An unearthed 230 V heater has four rods, each with a live core of ceramic chips between metal strips, 3.6 mm thick and 16 mm high, inside an aluminium tube that is pressed flat on it; this part insulates core from tube while 300 W pass through its two broad faces, each 84 x 15.6 mm, with the chips at 220 °C. Measured from the rod's centre, the chips end at 42 mm and the tube at 45 mm, a live bus bar stands at 52 mm in front, and soft blocks beyond the chips are to be held tight and shut the ends. The surface path from live metal to the tube must be at least 6.3 mm, and 80,000 rods are built a year.

Insulation here is also a barrier to heat, so it must be thin, sound and a fair conductor. I wind alumina-filled polyimide film, 0.46 W/m K, straight on the core. It stands 220 °C, and winding leaves no air gap such as a loose sleeve would.

Four turns of 0.05 mm make a 0.2 mm wall, so a pinhole in one turn is covered by the others. The price is temperature: 300 W through two faces of 84 x 15.6 mm is 114 kW/m², and 114,000 x 0.0002 / 0.46 = 50 K. Every further turn would cost another 12 K, and the chips would give less heat.

The winding is 103 mm long. It stands 6.5 mm out of the tube at each end, just over the 6.3 mm surface path, and stops 0.5 mm short of the bus bar. The same turns squeeze the soft blocks that close both ends.

CAD program (OpenSCAD, mm):

```openscad
// Sleeve. Film, wound tight on the chips, their electrodes and the end seals.

$fn = 96;

CHIP_H = 16;
CHIP_T = 3;
FILM = 0.2;
SLEEVE_L = 103;
ELECTRODE_T = 0.3;
CORE_T = CHIP_T + 2 * ELECTRODE_T;

module rounded_rectangle(width, height, radius) {
    offset(r = radius)
        square([width - 2 * radius, height - 2 * radius], center = true);
}

module sleeve() {
    rotate([90, 0, 0])
        linear_extrude(height = SLEEVE_L, center = true)
            difference() {
                rounded_rectangle(CORE_T + 2 * FILM, CHIP_H + 2 * FILM, 0.1 + FILM);
                rounded_rectangle(CORE_T, CHIP_H, 0.1);
            }
}

sleeve();
```
